On the front of a transfer switch, 500 a year, a fitting on the operating shaft must take a removable emergency handle and show from a distance whether the switch stands at I (left), 0 (up) or II (right). Measured from the switch's face, the shaft ends in a 12 mm square, 7.5 long, with an M4 thread for a screw whose head and washer are 3.6 high; the handle has a 12 mm square spindle that stands 12 out of a boss, inside a hub with a 37 bore, and the boss lies 23 behind the hub's rim. With the handle fitted, that rim must stop 3 from the face, where it presses a feeler 2.5 across and 19.9 from the axis, and the hand's torque reaches 28 N m.

Two square sockets face opposite ways with a web between them, so neither can be broached through. Die-cast zinc forms both, and the pointer too, in one shot.

The body ends 26 mm from the face: the handle's boss lands there, 23 behind its rim, and leaves the rim at 3. The front socket is 12.4 square and 16 deep. The M4 screw's head sits on its floor and ends at 13.6, while the spindle's tip stops at 14.

The rear socket engages 7.2 mm of the shaft's square. The square's corners are rounded to 16 mm across. With pressure rising toward them, 28 N m gives about 105 MPa there, which zinc carries.

The flange is 35 across and clears the feeler by 1.1. A tapered pointer stands up at 0 and turns with the shaft. Its front is painted red, since bare zinc would be lost before the zinc flange. No nose at the side guides the hub on: one 10.4 wide that reached 17.2 from the axis, against the pointer's 16.7, would stand up at II, and from a distance a closed switch would read as 0. So the handle goes on by feel: its spindle's tip lies hidden 11 behind the rim, and the hub has up to 7.5 of play to a side round the body until the spindle is in its socket. Recesses from both sides keep the thick places from shrinking unevenly.

The part in FreeCAD (millimetres):

```python
"""Handle socket. z points out of the face. The pointer stands upright at 0, to the left at I and to the right at II; its front is painted red."""

import math

import FreeCAD as App
import Part
from FreeCAD import Vector

DRAFT = 0.5
CLEAR = {3: 3.4, 4: 4.5, 5: 5.5, 6: 6.6, 8: 9, 10: 11, 12: 13.5}
SOCKET_SQUARE = 12
SHAFT_SQUARE = 12
SQUARE_L = 7.5
SOCKET_L = 26
SOCKET_D = 35
SOCKET_FLOOR = 10
SOCKET_GAP = 0.3
Z = Vector(0, 0, 1)


def narrowed(r, start, end, draft):
    """The radius that is left at the end of a drafted side."""
    return r - abs(end - start) * math.tan(math.radians(draft))


def circle(d, start, end, draft, at=(0, 0)):
    """A round pad that narrows toward the end."""
    return Part.makeCone(d / 2, narrowed(d / 2, start, end, draft), end - start, Vector(*at, start))


def flank(p, out, r, start, end, draft):
    """An upright face from the axis through p to the drafted side, r away at the start."""
    q = p + Z * (end - start)
    return Part.Face(Part.makePolygon([p, p + out * r, q + out * narrowed(r, start, end, draft), q, p]))


def rounded(core, r, start, end, draft):
    """A solid that reaches r around a counterclockwise core of corner centres and narrows toward the end."""
    core = [Vector(*p, start) for p in core]
    n = len(core)
    pieces = []
    for i in range(n):
        a, b, c = core[i], core[(i + 1) % n], core[(i + 2) % n]
        out = (b - a).cross(Z).normalize()
        turn = math.degrees((b - a).getAngle(c - b))
        pieces.append(flank(a, out, r, start, end, draft).extrude(b - a))
        pieces.append(flank(b, out, r, start, end, draft).revolve(b, Z, turn))
    if n > 2:
        pieces.append(Part.Face(Part.makePolygon(core + core[:1])).extrude(Z * (end - start)))
    return pieces[0].multiFuse(pieces[1:]).removeSplitter()


def square(w, r, start, end, draft):
    a = w / 2 - r
    return rounded([(-a, -a), (a, -a), (a, a), (-a, a)], r, start, end, draft)


def slot(a, b, w, start, end, draft):
    return rounded([a, b], w / 2, start, end, draft)


def arc_slot(r, first, last, w, start, end, draft):
    """A slot along an arc about the z axis, from the first to the last angle."""
    out_1 = Vector(math.cos(math.radians(first)), math.sin(math.radians(first)), 0)
    out_2 = Vector(math.cos(math.radians(last)), math.sin(math.radians(last)), 0)
    p_1 = out_1 * r + Z * start
    p_2 = out_2 * r + Z * start
    pieces = [
        flank(p_1, out_1, w / 2, start, end, draft).revolve(Vector(0, 0, 0), Z, last - first),
        flank(p_1, out_1 * -1, w / 2, start, end, draft).revolve(Vector(0, 0, 0), Z, last - first),
        flank(p_1, out_1 * -1, w / 2, start, end, draft).revolve(p_1, Z, 180),
        flank(p_2, out_2, w / 2, start, end, draft).revolve(p_2, Z, 180),
    ]
    return pieces[0].multiFuse(pieces[1:]).removeSplitter()


def pointer(root, tip, r, start, end, draft):
    """The tapering pointer, with rounded tip corners; its root lies inside the socket's round body."""
    slope = (root[0] - tip[0]) / (tip[1] - root[1])
    inset = r * math.hypot(1, slope)
    x_root = root[0] - inset
    x_tip = tip[0] + r * slope - inset
    y_tip = tip[1] - r
    core = [(-x_root, root[1]), (x_root, root[1]), (x_tip, y_tip), (-x_tip, y_tip)]
    return rounded(core, r, start, end, draft)


def level_faces(shape, z):
    """The flat faces at height z."""
    return [f for f in shape.Faces if f.BoundBox.ZLength < 0.1 and abs(f.BoundBox.Center.z - z) < 0.1]


foot = SOCKET_GAP
part = circle(SOCKET_D, foot, 2.5, DRAFT)
for pad in (
    circle(22.4, 2.5, SOCKET_L, 1),
    circle(24, 2.5, 9, 1, (1.5, 3)),
    pointer((3.2, 9), (0.7, SOCKET_D / 2 - 0.8), 0.5, 2.5, SOCKET_L - 8, 1),
):
    part = part.fuse(pad).removeSplitter()

plate = level_faces(part, 2.5)[0]
part = part.makeFillet(0.6, [e for w in plate.Wires if not w.isSame(plate.OuterWire) for e in w.Edges])

for pocket in (
    arc_slot(12.8, 25, 68, 2, 9, 3, 2),
    square(SOCKET_SQUARE + 0.4, 0.8, SOCKET_L, SOCKET_FLOOR, DRAFT),
    square(SHAFT_SQUARE + 0.25, 0.6, foot, SQUARE_L, DRAFT),
    slot((-0.5, 9.4), (0.5, 9.4), 3, foot, SOCKET_FLOOR, 2),
):
    part = part.cut(pocket)

for floor in (3, SOCKET_FLOOR):
    part = part.makeFillet(0.5, [e for f in level_faces(part, floor) for e in f.Edges])

part = part.cut(Part.makeCylinder(CLEAR[4] / 2, SOCKET_L))

result = part
Part.show(result)
```
